On a drone's two clockwise rotors, 6,000 a year, this part joins magnet ring, shaft and propeller at up to 30,000 rpm in air and passes up to 21 mN m under water. Measured up from the 3 mm shaft shoulder on which it rests, the shaft has a 2.06 knurl up to 3.0 and runs on through; the magnet ring's steel yoke, 17.2 outside and 16.2 in its bore, ends at -0.8 with the magnets at -1.5, and the windings reach -0.5 inside radius 6.2. The propeller's hub sits at 4.8, is 3.5 high and has a 4.68 hole with flats 3.68 apart, the other hand's hole is 5.28 with flats 3.28 and must not fit, a nut clamps the hub from above, and a fixed cover leaves a 45 degree opening from radius 8.55 at 0.3 to 7.75 at 1.1.

Magnets, shaft and propeller must share one axis at 30,000 rpm, so all the round seats are turned, in aluminium to keep the rotor light. Their play still lets the yoke sit 0.02 off the axis and the propeller 0.04, so each rotor is balanced with putty in its bell.

- A 0.6 mm spigot enters the yoke's bore and centres it, ending 0.1 above the magnets. It is a loose fit, so the yoke is glued on.
- The roof is 0.9 thick and clears the windings by 0.5. Its edge is coned at 45 degrees and passes the cover with about 0.4.
- The 2.0 bore is pressed over the knurl, down to the shaft's shoulder. The bell is anodised, but the knurl cuts through to bare aluminium, which corrodes against the stainless shaft in sea water. So the knurl goes in wet with a barrier sealant that fills the joint.
- A 6.5 neck lifts the propeller to its height. Above it a 4.6 key with flats 3.6 apart drives the hub. It is too thick for the other hand's flats. The key is 2.6 high, lower than the hub, so the nut clamps the propeller and not the key.
- Six 2.6 holes in the roof let air and water through, with 2.7 of metal between them.

CAD program (CadQuery, mm):

```python
"""Bell. z = 0 lies 1.4 above the shaft's shoulder, on which the roof's underside rests."""

import cadquery as cq

LEAD_IN = 0.2                               # on the spigot, the key and both ends of the bore
YOKE_R = 8.6
YOKE_Z = (-7.2, -2.2)
YOKE_SEAT_R = 8.1                           # above the magnets the yoke is bored out for the bell's spigot
BELL_TOP, BELL_T, BELL_TOP_R, BELL_ROOM_R, BELL_RIM, BELL_SPIGOT = -0.5, 0.9, 7.4, 7.1, 0.5, 0.6
BELL_NECK_D, BELL_VENTS, BELL_VENT_D, BELL_VENT_PCD = 6.5, 6, 2.6, 10.6
KEYS, KEY_H, BELL_BORE = {"cw": (4.6, 3.6), "ccw": (5.2, 3.2)}, 2.6, 2   # diameter and flats: neither propeller goes on the other hand's bell
HUB_Z = 3.4
BELL_ROOF = BELL_TOP - BELL_T
BOTH = (1, -1)


def turned(*corners):
    """A section (radius, z) revolved about z."""
    return cq.Workplane("XZ").polyline(corners).close().revolve(360, (0, 0, 0), (0, 1, 0))


hand = "cw"

(key_d, flats), seat, spigot_r = KEYS[hand], YOKE_Z[1], YOKE_SEAT_R - 0.02
low, top, mouth = seat - BELL_SPIGOT, HUB_Z + KEY_H, BELL_BORE / 2 + LEAD_IN

body = turned((0, BELL_ROOF + mouth), (mouth, BELL_ROOF), (BELL_ROOM_R, BELL_ROOF), (BELL_ROOM_R, low), (spigot_r - LEAD_IN, low),
              (spigot_r, low + LEAD_IN), (spigot_r, seat), (YOKE_R, seat), (YOKE_R, seat + BELL_RIM), (BELL_TOP_R, BELL_TOP), (BELL_NECK_D / 2, BELL_TOP),
              (BELL_NECK_D / 2, HUB_Z), (key_d / 2, HUB_Z), (key_d / 2, top - LEAD_IN), (key_d / 2 - LEAD_IN, top), (mouth, top), (0, top - mouth))

# flats that drive the propeller
key_flats = (
    cq.Workplane("XY", origin=(0, 0, HUB_Z))
    .pushPoints([(0, s * (flats / 2 + 1)) for s in BOTH])
    .box(key_d, 2, KEY_H, centered=(True, True, False))
)
bore = cq.Workplane("XY").circle(BELL_BORE / 2).extrude(10, both=True)
vents = (
    cq.Workplane("XY")
    .polarArray(BELL_VENT_PCD / 2, 0, 360, BELL_VENTS)
    .circle(BELL_VENT_D / 2)
    .extrude(4, both=True)
)

result = body.cut(key_flats).cut(bore).cut(vents)
```
